This leg swings for show beside a wheeled toy beetle and carries no weight; 120,000 are wanted a year. Heights are from the floor and distances from the hip's axis. The hip is an upright 2.0 mm post with a seat at 13.5 mm and a plate over it at 18.5 mm. A sliding bar, between heights of 14.4 and 15.55 mm, has a notch 2.44 mm wide that drives the leg 4.5 mm inboard of the post, 0.9 mm each way at 8 Hz, with up to 2.6 N if a child forces the leg. The leg leaves the body through a slot in a sloping flank, 2 to 5 mm outboard, 7.2 mm wide, centred 2 mm ahead of the hip, with its floor at 12.4 mm. It may reach 40 mm outboard, must not touch a flat floor, and must have no sharp points.

Polypropylene suits a thin limb that children bend, and moulding puts hub, arm, thigh, shin and foot in one piece with no joints to lose.

The hub is 4.85 mm long, which leaves 0.15 mm under the plate, and its 2.2 mm bore turns freely on the post. That play lets the leg tilt by 0.2 / 4.85, so the foot, about 34 mm out, sags at most 1.4 mm. I set the underside of the ankle at 2.2 mm, and 0.8 mm remains.

The arm runs 0.15 mm above the bar and carries a 2.2 mm pin down into the notch. A throw of 0.9 on 4.5 mm gives 11.5° each way. The thigh is about 4 mm wide where it passes the flank, so it swings inside the slot without touching.

Claws and spurs end in round points of 1.2 mm, and a small ramp between the claws rides over edges. The thigh is solid and up to 5 mm thick, so I accept some sink.

The model, in build123d:

```python
"""Right middle leg."""

import functools
from build123d import *

LEG_ARM = {"front": 5.5, "middle": 4.5, "rear": 3.5}  # from the hip in to the link
HIP_SEAT_Z = 13.5
HIP_BORE_D = 2.2
HIP_HUB_D = 4.2
DECK_Z = 18.5  # underside of the leg retainers
HIP_END_PLAY, ARM_Z, ARM_T, ARM_W, LEG_PIN_D = 0.15, 15.7, 1.6, 3, 2.2
THIGH = {"front": [(0, 0.8, 16, 2.9, 2.9), (-0.4, 3.2, 15.5, 3.7, 3.6), (-2.3, 7, 13.7, 4.2, 4), (-4.2, 10, 12.1, 3.9, 3.7), (-5.6, 12.1, 11, 3.1, 3.1)],
         "middle": [(-0.2, 0.8, 16, 2.9, 2.9), (-1.4, 3.8, 15.3, 3.8, 3.6), (-4.1, 8.9, 13.2, 5, 4.3), (-5.9, 14.2, 11, 4.7, 4.1), (-5.2, 18.5, 9.6, 3.1, 3.1)],
         "rear": [(-0.2, 0.8, 16, 2.9, 2.9), (-1.2, 3.5, 15.3, 4, 3.7), (-2.4, 8.3, 13.4, 5.1, 4.4), (-2.7, 12, 12, 4.5, 4), (-2.6, 15, 11, 3, 3)]}
THIGH_RING = ("middle", "rear")  # a fine band crosses these thighs
ANKLE = {"front": (-22.3, 18.9, 3.8), "middle": (3, 30.6, 3.8), "rear": (11.3, 23.5, 3.8)}
TOE = {"front": (-32, 18, 3.5), "middle": (13, 30.4, 3.5), "rear": (20.8, 24.7, 3.5)}
SHIN = [(0, 2.9, 2.9), (0.25, 3.7, 3.5), (0.55, 4.3, 3.8), (0.8, 3.9, 3.3), (1, 3, 2.5)]  # part of the length, width, height
KNEE_D, ANKLE_D = 3.5, 2.8
SPURS = {"front": [(0.6, -1), (0.8, -1), (0.99, -1), (0.75, 1)], "middle": [(0.78, 1), (0.93, 1), (1.02, 1), (0.72, -1)],
         "rear": [(0.7, 1), (0.86, 1), (1.02, 1)]}  # part of the shin's length, side
SPUR_L, SPUR_OUT, SPUR_D, POINT_D = 3.6, 0.9, 1.8, 1.2  # the round points do not enter the sharp-point gauge of EN 71-1
FOOT_JOINTS, FOOT_W, FOOT_WAIST, FOOT_T = 4, 3.7, 2.7, 2.2
CLAW_L, CLAW_SPREAD, TOE_RAMP = 1.6, 1.6, (0.8, 1.6, 1)  # the ramp between the claws: length, and width and height at its end
LINK_Z = 14.4
STANDING = (Align.CENTER, Align.CENTER, Align.MIN)
HANGING = (Align.CENTER, Align.CENTER, Align.MAX)


def up(z):
    return Plane.XY.offset(z)


def limb(stations, ruled=False):
    """A round, slightly keeled body through stations of x, y, z, width, height."""
    spine = Edge.make_spline([s[:3] for s in stations], parameters=list(range(len(stations))))
    rings = []
    for k, (x, y, z, width, height) in enumerate(stations):
        along = Vector(spine.geom_adaptor().DN(k, 1)).normalized()
        across = along.cross(Vector(0, 0, 1)).normalized()
        outline = [(0, -1), (0.7, -0.7), (1, 0), (0.64, 0.62), (0, 1), (-0.64, 0.62), (-1, 0), (-0.7, -0.7)]
        points = [Vector(x, y, z) + across * u * width / 2 + across.cross(along) * v * height / 2 for u, v in outline]
        rings.append(Wire(Edge.make_spline(points, periodic=True, parameters=list(range(9)))))
    return Solid.make_loft(rings, ruled)


def spike(root, tip):
    """A claw or spur with a round point."""
    way, r = tip - root, POINT_D / 2
    with BuildPart() as point:
        with BuildSketch(Plane(root, x_dir=way, z_dir=way.cross(Vector(0, 0, -1)))):
            with BuildLine():
                Polyline((way.length, 0), (0, 0), (0, SPUR_D / 2), (way.length - r, r))
                RadiusArc((way.length - r, r), (way.length, 0), r)
            make_face()
        revolve(axis=Axis(root, way))
    return point.part


def ball(centre, d):
    return Solid.make_sphere(d / 2, Plane(centre, x_dir=(0.6, 0.8, 0)))


def thigh_ring(name):
    """The fine band across a thigh, at its fourth station."""
    before, (*at, width, height), after = THIGH[name][2:]
    along = (Vector(after[:3]) - Vector(before[:3])).normalized()
    return limb([(*(Vector(at) + along * s), width + more, height + more) for s, more in ((-0.6, 0.5), (0, 0.3))], ruled=True)


@functools.cache
def right_leg(name):
    """About its hip, pointing to +Y, with the floor at z = 0."""
    knee, ankle, toe = Vector(THIGH[name][-1][:3]), Vector(ANKLE[name]), Vector(TOE[name])
    shin, foot = ankle - knee, (toe - ankle).normalized()
    beside_shin, beside_foot = (Vector(-v.Y, v.X).normalized() for v in (shin, foot))
    sole = (toe - ankle).length - CLAW_L
    with BuildPart() as leg:
        add(limb(THIGH[name]))
        add(ball(knee, KNEE_D))
        add(limb([(*(knee + shin * f), w, h) for f, w, h in SHIN]))
        add(ball(ankle, ANKLE_D + 0.4))
        for f, side in SPURS[name]:
            half = max(w for g, w, _ in SHIN if g >= min(f, 1) - 0.1) / 2
            root = knee + shin * f - shin.normalized() * SPUR_L + beside_shin * side * (half - 1.3)
            add(spike(root, knee + shin * f + beside_shin * side * (half + SPUR_OUT - POINT_D / 3)))
        # the foot: joints that each widen toward the two claws
        joints = [(sole * (k + f) / FOOT_JOINTS, w, h) for k in range(FOOT_JOINTS) for f, w, h in ((0.12, FOOT_WAIST, FOOT_T - 0.3), (0.95, FOOT_W, FOOT_T))]
        joints.append((joints[-1][0] + TOE_RAMP[0], *TOE_RAMP[1:]))
        add(limb([(*(ankle + foot * s), w, h) for s, w, h in joints], ruled=True))
        for side in (-1, 1):
            add(spike(toe - foot * (CLAW_L + 1.5) + beside_foot * side * 0.3, toe + beside_foot * side * CLAW_SPREAD))
        if name in THIGH_RING:
            add(thigh_ring(name))
        # hub, arm and pin
        with Locations((0, 0, HIP_SEAT_Z)):
            Cylinder(HIP_HUB_D / 2, DECK_Z - HIP_END_PLAY - HIP_SEAT_Z, align=STANDING)
        with BuildSketch(up(ARM_Z)):
            SlotCenterPoint((0, -LEG_ARM[name] / 2), (0, 0), ARM_W)
        extrude(amount=ARM_T)
        with Locations((0, -LEG_ARM[name], ARM_Z)):
            Cylinder(LEG_PIN_D / 2, ARM_Z - LINK_Z - 0.1, align=HANGING)
        with Locations((0, 0, DECK_Z)):
            Hole(HIP_BORE_D / 2, DECK_Z - HIP_SEAT_Z + 1)
    return leg.part


result = right_leg('middle')
```
